Design the upright between a swinging boom and the tray that holds a welding cell's control pendant. The boom is 45 mm square steel tube with a 3 mm wall and ends in a vertical face; the tray is a 5 mm steel plate that starts 18 mm beyond that face. Its underside leans 30° and rises away from the boom, and its plane meets the face 103 mm above the boom's underside. An operator may press with 200 N up to 200 mm beyond the boom's end, the workshop is dusty and rough, and 120 a year are wanted.

A length of the boom's own tube, 45 x 45 x 3 mm in S235, does the job: no other stock is needed, and equal walls weld well to each other. One side lies against the boom's end face and the foot is flush with the boom's underside. The top is sawn at 30°, so the post is 103 mm long beside the boom and 129 mm on the far side, and the tray rests on the outer 27 mm of the cut. The 18 mm next to the boom stay open, so dust can get in. Strength isn't the question: 200 N x 200 mm on a section modulus of 6,300 mm³ gives 6 MPa. The two saw cuts, one square and one slanted, are all the work.

The part in CadQuery (millimetres):

```python
"""Pendant post. z rises from the boom's underside, and the boom's end face lies at y = -22.5."""

import math
import cadquery as cq

TABLE_TUBE = (45, 3)
PENDANT_AT = (671, -165, 781)
PENDANT_LEAN = 30
PENDANT_SIZE = (292, 235, 30)
PENDANT_TRAY = 5
BOOM_PIVOT = (654, -415, 612)
BOOM_SWING = 11
BOOM_REACH = 170

boom_angle = math.radians(90 - BOOM_SWING)
BOOM_POST = (
    cq.Vector(*BOOM_PIVOT)
    + cq.Vector(math.cos(boom_angle), math.sin(boom_angle), 0) * BOOM_REACH
    + cq.Vector(0, 1, -1) * (TABLE_TUBE[0] / 2)
)


def square_tube(size, wall, length):
    outer = cq.Workplane("XY").rect(size, size).extrude(length).edges("|Z").fillet(1.5 * wall)
    bore = size - 2 * wall
    inner = cq.Workplane("XY").rect(bore, bore).extrude(length).edges("|Z").fillet(0.5 * wall)
    return outer.cut(inner)


def pendant_seat():
    """The tray's underside, seen from the foot of its post."""
    lean = math.radians(PENDANT_LEAN)
    plane = cq.Plane(
        origin=cq.Vector(*PENDANT_AT) - BOOM_POST,
        xDir=(1, 0, 0),
        normal=(0, -math.sin(lean), math.cos(lean)),
    )
    return cq.Workplane(plane).workplane(offset=-PENDANT_SIZE[2] - PENDANT_TRAY)


above_seat = pendant_seat().rect(2000, 2000).extrude(1000)

result = square_tube(*TABLE_TUBE, PENDANT_AT[2]).cut(above_seat)
```
